We have an open, greased gear pair running between a steel plate and a wheel, close to a workshop floor. Keep the grease in and the dirt out. Zero is the wheel's centre on the plate's outer face, x along the plate, y up, z towards the wheel. The floor is at y −75.

- The plate spans x ±110 and y −44 to 31, with M4 threads at (−68, 0) and (78, −34).
- Large gear: 111 mm over the teeth, z 2 to 18. Small gear: 39 mm, centred at x 72, z 1 to 17.
- The wheel's hub flange, 124 mm across, turns at z 18 to 20. The tyre's side, 150 mm across, turns at z 20.

There is no load except splashed grease and small stones. Yearly need: 240.

The space is 20 mm deep, and the shape must follow two gears, a turning flange and the plate's edges. At 240 a year a mould would not pay, so I have it sintered from PA12, which stands grease and knocks.

A 2.5 mm wall runs round both gears, 2 mm clear of their teeth. Beside the large gear it ends at z 17.25, 0.75 mm short of the hub flange, which closes that side itself. Over the small gear there is a 1.5 mm face, 0.75 mm short of the tyre.

The large gear reaches above and below the plate. There, back walls 1.25 mm thick close the gap. They lap the plate by 2.5 mm and stay 0.75 mm off the gear. The lowest point is 15 mm above the floor.

Two ears, 20 mm across and 3 mm thick, take the M4 screws outside the wall.

The part in OpenSCAD (millimetres):

```openscad
// Gear guard. Closes the gap between side plate and wheel round both gears.

$fn = 192;
eps = 0.01;

CLEAR_M4 = 4.5;  // ISO 273 clearance hole
WHEEL_D = 150;
WHEEL_W = 40;
TRACK = 300;
RIM_D = 120;
AXLE_Z = WHEEL_D / 2;
MODULE = 1.5;
WHEEL_TEETH = 72;
PINION_TEETH = 24;
MOTOR_OFFSET = MODULE * (WHEEL_TEETH + PINION_TEETH) / 2;
SIDE_X = 100;
SIDE_T = 10;
SIDE_L = 220;
SIDE_Z = [31, 106];
GEAR_X = 112;
GEAR_W = 16;
GUARD_ROOM = 2;
GUARD_WALL = 2.5;
GUARD_FACE = 1.5;
GUARD_PLAY = 0.75;
GUARD_EAR = [20, 3];  // diameter, thickness
GUARD_SCREWS = [[-68, 0], [78, -34]];
HUB_FACE = GEAR_X + GEAR_W;
HUB_END = (TRACK + WHEEL_W) / 2;

base = SIDE_X + SIDE_T;
high = HUB_END - WHEEL_W - GUARD_PLAY - base;
chin = GEAR_X - GUARD_PLAY - base;

module round_both_gears(room) {
    hull() {
        circle(r = MODULE * (WHEEL_TEETH / 2 + 1) + room);
        translate([MOTOR_OFFSET, 0])
            circle(r = MODULE * (PINION_TEETH / 2 + 1) + room);
    }
}

module shell() {
    difference() {
        union() {
            linear_extrude(high)
                round_both_gears(GUARD_ROOM + GUARD_WALL);
            for (p = GUARD_SCREWS)
                translate(p)
                    cylinder(d = GUARD_EAR[0], h = GUARD_EAR[1]);
        }
        for (p = GUARD_SCREWS)
            translate([p[0], p[1], -eps])
                cylinder(d = CLEAR_M4, h = GUARD_EAR[1] + 2 * eps);
        translate([0, 0, -eps])
            linear_extrude(high - GUARD_FACE + eps)
                round_both_gears(GUARD_ROOM);
        // the hub's flange turns here
        translate([0, 0, HUB_FACE - GUARD_PLAY - base])
            cylinder(r = RIM_D / 2 + 2 + GUARD_PLAY, h = high);
    }
}

// back walls under and above the side plate
module back_walls() {
    linear_extrude(chin)
        difference() {
            round_both_gears(GUARD_ROOM + GUARD_WALL);
            translate([0, (SIDE_Z[0] + SIDE_Z[1]) / 2 - AXLE_Z])
                square([SIDE_L, SIDE_Z[1] - SIDE_Z[0] - 2 * GUARD_WALL], center = true);
        }
}

union() {
    shell();
    back_walls();
}
```
